- Wing rib of a drone, standing at y 300 from the centreline. It holds the skins' shape and the outer end of the rear joiner's sleeve.
- Datum: x forward from the wing root, z up from the chord plane.
- Wing outside here: four-digit aerofoil from x -1.8 to -286.3, 42.9 thick, 3% camber. Skins are 1 mm thick, with 0.2 mm of glue.
- A seam tape lies inside the leading edge, back to 2% of the chord.
- Sleeves bonded through it: 34 diameter at x -100, z 7.5; 18 diameter at x -208, z 6.5, ending at y 307.
- Cables cross between x -128 and -174, around z 7.
- Wing twist puts up to 560 N on the rear sleeve, shared with two other ribs.
- One per wing, 120 a year.

A rib is a flat outline with holes, so laser-cut birch plywood suits it. At 3 mm it gives the sleeves enough bearing: even if this rib took all 560 N, the rear hole would see 560 / (18 x 3) = 10 MPa.

The outline lies 1.2 mm inside the wing's surface, which is the skin plus its glue. It begins at 3% of the chord to stay clear of the tape, and ends at 90%, short of the thin trailing edge.

The sleeve holes are 34.1 and 18.1 mm, a close fit for bonding. The large one leaves only about 4 mm of wood above and 2 mm below, the small one 1.6 mm above and 2.7 mm below. The sleeves and both skins are glued there, so they bridge the thin places.

A 52 x 17 slot lets the cables pass between the sleeves, with 8 mm of wood left beside the main one. A second slot, 34 x 16, takes weight out of the nose.

The part in FreeCAD (millimetres):

```python
"""Rib B, drawn flat: X runs forward as in the brief, Y is the brief's z, and Z runs through the thickness."""

import FreeCAD as App
import Part
from FreeCAD import Vector
from math import sqrt

SIDES = (1, -1)  # upper, lower
BOND, PASTE = 0.1, 0.2  # bond lines: on a tooled face, and on a thin skin's free inner face
PLY = 3
TIP_Y = 1503
WING_ROWS = ((125, 6, -293, 46), (TIP_Y, -54, -241, 22))  # y, leading edge, trailing edge, thickness
WING_CAMBER = 0.03
TRAILING_EDGE = 1.2
SKIN = 1

MAIN_SLEEVE = (-100, 7.5, 34)  # x, z, diameter
REAR_SLEEVE = (-208, 6.5, 18)
RIB_NOSE = 0.03
LOOM_X, LOOM_Z, LOOM_SLOT = -151, 7, (52, 17)  # the cables' way through the ribs


def foil_half(lead, trail, thick, camber, side, inset=0, aft=1, count=16):
    """The upper (1) or lower (-1) line of a four-digit aerofoil in XY, from its nose to aft of the chord."""
    chord = lead - trail

    def point(q):
        s = q * q
        mean = camber * chord * (1 - ((s - 0.4) / (0.4 if s < 0.4 else 0.6)) ** 2)
        half = 5 * thick * (0.2969 * q - 0.126 * s - 0.3516 * s ** 2 + 0.2843 * s ** 3 - 0.1036 * s ** 4) + s * TRAILING_EDGE / 2
        return Vector(lead - s * chord, mean + side * half, 0)

    def sunk(q):
        way = (point(q + 0.0001) - point(q - 0.0001)).normalize()
        return point(q) + Vector(-way.y, way.x, 0) * (side * inset)

    marks = [sqrt(aft) * k / count for k in range(count + 1)]
    ways = [(sunk(q + 0.001) - sunk(q - 0.001)) * (marks[1] / 0.002) for q in (0, marks[-1])]
    curve = Part.BSplineCurve()
    curve.interpolate(Points=[sunk(q) for q in marks], Parameters=[float(k) for k in range(count + 1)],
                      InitialTangent=ways[0], FinalTangent=ways[1])
    return curve


def foil(lead, trail, thick, camber, inset=0, aft=1):
    upper, lower = (foil_half(lead, trail, thick, camber, side, inset, aft) for side in SIDES)
    tail = Part.LineSegment(upper.EndPoint, lower.EndPoint)
    return Part.Wire([upper.toShape(), tail.toShape(), lower.toShape()])


def wing_row(y):
    """Leading edge, trailing edge, thickness and camber at y."""
    root, tip = WING_ROWS
    t = (y - root[0]) / (tip[0] - root[0])
    return (*(a + t * (b - a) for a, b in zip(root[1:], tip[1:])), WING_CAMBER)


def rib_nose(row, y):
    """Station of a rib's front end, clear of the leading edge's tape."""
    lead, trail, *_ = row(y)
    return lead - RIB_NOSE * (lead - trail)


def sleeve_hole(x, z, d):
    return Part.makeCylinder((d + BOND) / 2, PLY + 2, Vector(x, z, -1))


def slot(x, z, length, width):
    """A cutter for a round-ended slot along X, centred on x, z."""
    r = width / 2
    a = length / 2 - r
    p1, p2 = Vector(x - a, z - r, -1), Vector(x + a, z - r, -1)
    p3, p4 = Vector(x + a, z + r, -1), Vector(x - a, z + r, -1)
    wire = Part.Wire([
        Part.LineSegment(p1, p2).toShape(),
        Part.Arc(p2, Vector(x + a + r, z, -1), p3).toShape(),
        Part.LineSegment(p3, p4).toShape(),
        Part.Arc(p4, Vector(x - a - r, z, -1), p1).toShape(),
    ])
    return Part.Face(wire).extrude(Vector(0, 0, PLY + 2))


y = 300  # of its inner face
rib = Part.Face(foil(*wing_row(y + PLY), SKIN + PASTE, 0.9)).extrude(Vector(0, 0, PLY))
rib = rib.cut(Part.makeBox(100, 100, PLY + 2, Vector(rib_nose(wing_row, y + PLY), -50, -1)))
for cutter in (
    sleeve_hole(*MAIN_SLEEVE),
    sleeve_hole(*REAR_SLEEVE),
    slot(LOOM_X, LOOM_Z, *LOOM_SLOT),
    slot(-58, 4, 34, 16),
):
    rib = rib.cut(cutter)

result = rib
Part.show(result)
```
